- Top half of the clamp that holds two folding propeller blades. Datum: rotor axis at the plate's underside, mm.
- Below it, the hub's post reaches to x ±24.9; four M6 cap screws at (±15,±18), whose heads seat 4.5 above the underside.
- Two blade pivots at x ±50: shoulder screws, 12 mm, whose shoulders end 4.5 above the underside; heads Ø18.
- Round each pivot, a 48 mm washer and shim pass the blade's flapping into the plate through their rims. Shims leave 0.1 of play.
- A disc spring, Ø25, must press on each shim at a height of 1.
- Each blade pulls outward with 7.6 kN at 2,100 rpm; half goes into this plate.
- Must not upset the rotor's balance. Rain and spray.
- 800 a year.

The plate must be stiff over the whole 48 mm washer, yet leave both kinds of screw seated only 4.5 mm up. So it is 10 mm thick, with counterbores 5.5 mm deep at the four clamp screws and two pivots.

Its ends have a radius of 25 mm, just covering the washers, and the waist a radius of 31 mm round the clamp screws. That gives 150 x 62 mm, the same on both sides of the axis for balance. A 20 mm hole in the middle takes out idle metal.

A recess 26 mm wide and 0.9 mm deep holds each disc spring; with the 0.1 mm of play, the spring works at its 1 mm. The recess leaves 3.6 mm of bore on the pivot: 3,800 N / (12 × 3.6) = 88 MPa, comfortable for 7075-T6.

Milling gives accurate pivot bores without a tool. The top edge is rounded to 4 mm, and the plate is tumbled and anodised with its fits masked.

CAD program (OpenSCAD, mm):

```openscad
// Clamp plate.

$fn = 96;

eps = 0.01;

CLEAR_6 = 6.6;

PIVOT_R = 50;
PIVOT_D = 12;
HUB_END_R = 25;
HUB_MID_R = 31;
HUB_BOLTS = mirrored(15, 18);
// top plate, what is left of it under the screw heads, its edge radius
CLAMP_H = 10;
CLAMP_SEAT = 4.5;
CLAMP_EDGE = 4;
SPRING_D = 25;
SPRING_RECESS = 0.9;

// The four places at ±x, ±y.
function mirrored(x, y) = [[x, -y], [-x, -y], [-x, y], [x, y]];

// A disc with its top edge rounded.
module rounded_disc(r, h, edge) {
    rotate_extrude()
        polygon(concat(
            [[0, 0], [r, 0]],
            [for (i = [0 : 24])
                let (a = 90 * i / 24)
                [r - edge + edge * cos(a), h - edge + edge * sin(a)]],
            [[0, h]]
        ));
}

module clamp_body() {
    hull() {
        rounded_disc(HUB_MID_R, CLAMP_H, CLAMP_EDGE);
        for (x = [PIVOT_R, -PIVOT_R])
            translate([x, 0, 0])
                rounded_disc(HUB_END_R, CLAMP_H, CLAMP_EDGE);
    }
}

// A through hole with its head seat at CLAMP_SEAT.
module counterbore_hole(d, head_d) {
    translate([0, 0, -eps])
        cylinder(d = d, h = CLAMP_H + 2 * eps);
    translate([0, 0, CLAMP_SEAT])
        cylinder(d = head_d, h = CLAMP_H - CLAMP_SEAT + eps);
}

difference() {
    clamp_body();

    for (p = HUB_BOLTS)
        translate(p)
            counterbore_hole(CLEAR_6, 11);

    for (x = [PIVOT_R, -PIVOT_R])
        translate([x, 0, 0]) {
            counterbore_hole(PIVOT_D + 0.05, 19);
            translate([0, 0, -eps])
                cylinder(r = SPRING_D / 2 + 0.5, h = SPRING_RECESS + eps);
        }

    translate([0, 0, -eps])
        cylinder(d = 20, h = CLAMP_H + 2 * eps);
}
```
